Inside a small vacuum's dust bin, a sheet of filter felt needs something to hold it upright across the airflow of 1.05 l/s. Owners pull it out to clean or replace it, so it has to slide in and out from above.

The datum is the middle of the bin's floor. The bin is 83.8 wide inside at the floor and 84.8 at the rim, 28.4 above. Its guides form a groove 2.2 wide; they stand 2 high on the floor and reach in to 39.7 from the middle at both sides. The bin's cover has a lip that hangs 2.5 into the bin, within 1.4 of the walls. The felt is 76 x 24 x 0.5 and is glued on. A clogged felt sees a few hundred pascals. 100,000 a year are needed.

Little force acts here: 500 Pa on the whole face is about 1.2 N. What counts is open area and a close fit, since air that passes beside the frame carries dust to the fan.

The frame is a flat ABS moulding, 2 mm thick, so it slides in the 2.2 mm groove. It is 28.3 mm high, and its sides slope like the bin's walls, with about 0.1 mm free at each. The top corners are notched by 1.6 x 2.7 mm to pass the cover's lip.

Four windows of 16 x 18.3 mm leave about 1,160 mm² open, so the air passes at 0.9 m/s. The 2 mm bars between them keep the felt from bulging. Round the windows there is a land nearly 3 mm wide for the glue. The felt sits in the middle of the height, where it just clears the guides.

CAD program (CadQuery, mm):

```python
"""Filter frame. It lies flat here; its lower edge is on y = 0."""

import math
import cadquery as cq

DRAFT = 1
THIN = 1.6
BIN_W = 88
BIN_H = 30
FILTER_T = 2


def lean(height, angle=DRAFT):
    return abs(height) * math.tan(math.radians(angle))


FILTER_H = BIN_H - THIN - 0.1
FILTER_W = BIN_W - 2 * THIN - 0.2

top, foot = FILTER_W / 2, FILTER_W / 2 - lean(FILTER_H)
right = [(foot, 0), (top - 0.05, FILTER_H - 2.7), (top - 1.6, FILTER_H - 2.7), (top - 1.6, FILTER_H)]
window = cq.Sketch().rect(16, FILTER_H - 10).vertices().fillet(1.5)
frame = (
    cq.Workplane("XY")
    .polyline(right + [(-x, y) for x, y in right[::-1]])
    .close()
    .extrude(FILTER_T)
    .center(0, FILTER_H / 2)
    .rarray(18, 1, 4, 1)
    .placeSketch(window)
    .cutBlind(FILTER_T)
)

result = frame
```
